Under a camera pod hangs a sinker: a plastic case with 100 g of lead in it. We need its top, which shuts the lead in and hangs the sinker from a cord clamp.

Datum is the case's rim and axis, z up. The case is 19.4 mm across. Three bosses on it, 4.2 mm across, stand at 10.3 mm from the axis, at 30°, 150° and 270°, and take 1.6 x 6.5 mm screws with 4.5 mm of thread. The clamp's neck is 3.8 mm wide, with a radius of 3.8 mm round its pin. The pin is 2.9 mm thick, lies along x at z = 10 and is pulled out by hand. Its sprung ball snaps out behind a grip length of 8.3 mm. The clamp swings 60° to either side. Its cord leaves it 19 mm from the pin.

If the sinker catches on the bottom, the winch pulls with 8 N. It knocks on stones in lake water. Make 4,000 a year.

The load is small: 8 N straight up on three screws is under 3 N each. A sinker wedged on its side can also be pulled along the pin, where the clamp can't swing. The cord then pulls 29 mm above the rim and puts about 10 N on one screw, which 4.5 mm of thread still holds easily. ABS is tough enough and cheap, and one moulding can be both lid and hanger.

A disc 19.4 mm across and 2 mm thick covers the lead. Three ears match the case's bosses, with 1.8 mm holes; 2 mm under the heads leaves the 4.5 mm of thread.

Two cheeks rise from the disc, each about 2 mm thick. The gap between them is just over 4 mm, so the clamp's 3.8 mm neck swings freely. At the pin they measure 8.2 mm over their outsides, just inside the pin's 8.3 mm grip, so the ball can snap out behind them. The pin hole is 3.05 mm and is formed by slides from both sides. Round it the cheeks have a radius of 4.2 mm; the pull gives 8 / (2 x 5.3 x 2.0) = 0.4 MPa beside the hole. Toward the disc they spread out to a wide foot.

A pull along the pin bends the cheeks. The neck tilts and presses on the top of one with 8 x (19 + 3.8) / (3.8 + 4.2) = 23 N, 12.2 mm above the disc. At its foot, 12.9 mm wide and 2.2 mm thick, that gives 23 x 12.2 / (12.9 x 2.2² / 6) = 27 MPa, against about 40 MPa for ABS. Sharp corners there would at least double that and start a crack. So a radius of 1 mm runs along each foot, inside the gap and outside; with it the stress rises only about 1.2 times, to 32 MPa. The radius ends 3.2 mm below the clamp's neck.

The part in build123d (millimetres):

```python
"""Weight cap. Here z counts from the tips of the case's feet, so the case's rim lies at z = 52.5."""

import math
from build123d import *

SMALL_CLEAR = 1.8
FIN_GAP = 2.1
FIN_OUT = 4.1
FIN_BLEND = 1  # along the cheeks' feet, against cracks
WEIGHT_R, WEIGHT_TOP, WEIGHT_PIN, WEIGHT_SCREW_R = 9.7, 52.5, 62.5, 10.3
CUT = Mode.SUBTRACT
FLIP = Rot(180, 0, 0)
ON_BASE = (Align.CENTER, Align.CENTER, Align.MIN)


def slope(degrees):
    return math.tan(math.radians(degrees))


def post(d, z0, z1, draft=0.0, mode=Mode.ADD):
    """A round boss or hole at each active location: d across at z0, narrowing by the draft toward z1."""
    height = abs(z1 - z0)
    with Locations(Pos(0, 0, z0) * (FLIP if z1 < z0 else Pos())):
        if draft:
            Cone(d / 2, d / 2 - height * slope(draft), height, align=ON_BASE, mode=mode)
        else:
            Cylinder(d / 2, height, align=ON_BASE, mode=mode)


def belt(circles, z=0.0, grow=0.0):
    """The outline that runs round circles (x, y, radius), each grown by the same amount."""
    middle = sum((Vector(x, y) for x, y, _ in circles), Vector()) / len(circles)
    ring = sorted(((Vector(x, y, z), r + grow) for x, y, r in circles), key=lambda c: math.atan2(c[0].Y - middle.Y, c[0].X - middle.X))
    pairs = list(zip(ring, ring[1:] + ring[:1]))
    normals = [math.atan2((b - a).Y, (b - a).X) - math.acos((ra - rb) / (b - a).length) for (a, ra), (b, rb) in pairs]
    on = lambda centre, r, angle: centre + Vector(math.cos(angle), math.sin(angle)) * r
    edges = []
    for k, ((a, ra), (b, rb)) in enumerate(pairs):
        before, after = normals[k - 1], normals[k]
        edges.append(Edge.make_three_point_arc(on(a, ra, before), on(a, ra, before + (after - before) % math.tau / 2), on(a, ra, after)))
        edges.append(Edge.make_line(on(a, ra, after), on(b, rb, after)))
    return Wire(edges)


def pad(circles, z0, z1, draft=0.0, grow=0.0):
    """That outline from z0 to z1, narrowing by the draft."""
    if not draft:
        return Solid.extrude(Face(belt(circles, z0, grow)), (0, 0, z1 - z0))
    return Solid.make_loft([belt(circles, z0, grow), belt(circles, z1, grow - abs(z1 - z0) * slope(draft))], ruled=True)


def weight_screws():
    return PolarLocations(WEIGHT_SCREW_R, 3, 30)


with BuildPart() as cheeks:
    deck, tip = WEIGHT_TOP + 2, WEIGHT_PIN + 5
    with BuildSketch(Plane.XZ) as section:  # a drafted cheek on a strip of the disc, with a radius in both corners
        Polygon((FIN_GAP - 1.5, deck - 1), (FIN_OUT + 1.5, deck - 1), (FIN_OUT + 1.5, deck), (FIN_OUT + 0.09, deck), (FIN_OUT - 0.05, tip),
                (FIN_GAP + 0.05, tip), (FIN_GAP - 0.09, deck), (FIN_GAP - 1.5, deck), align=None)
        fillet([v for v in section.vertices() if FIN_GAP - 1 < v.X < FIN_OUT + 1 and v.Y < WEIGHT_PIN], FIN_BLEND)
    extrude(amount=9, both=True)
    add(Plane.YZ * pad([(0, WEIGHT_PIN, 4.2), (-5.5, WEIGHT_TOP + 1.6, 1), (5.5, WEIGHT_TOP + 1.6, 1)], -10, 10), mode=Mode.INTERSECT)
    mirror(about=Plane.YZ)

with BuildPart() as cap:
    post(2 * WEIGHT_R, WEIGHT_TOP, WEIGHT_TOP + 2)
    with weight_screws():
        post(4.2, WEIGHT_TOP, WEIGHT_TOP + 2)
        post(SMALL_CLEAR, WEIGHT_TOP, WEIGHT_TOP + 2, mode=CUT)
    add(cheeks.part)
    with Locations(Plane.YZ * Pos(0, WEIGHT_PIN)):
        post(3.05, -6, 6, mode=CUT)

result = cap.part
```
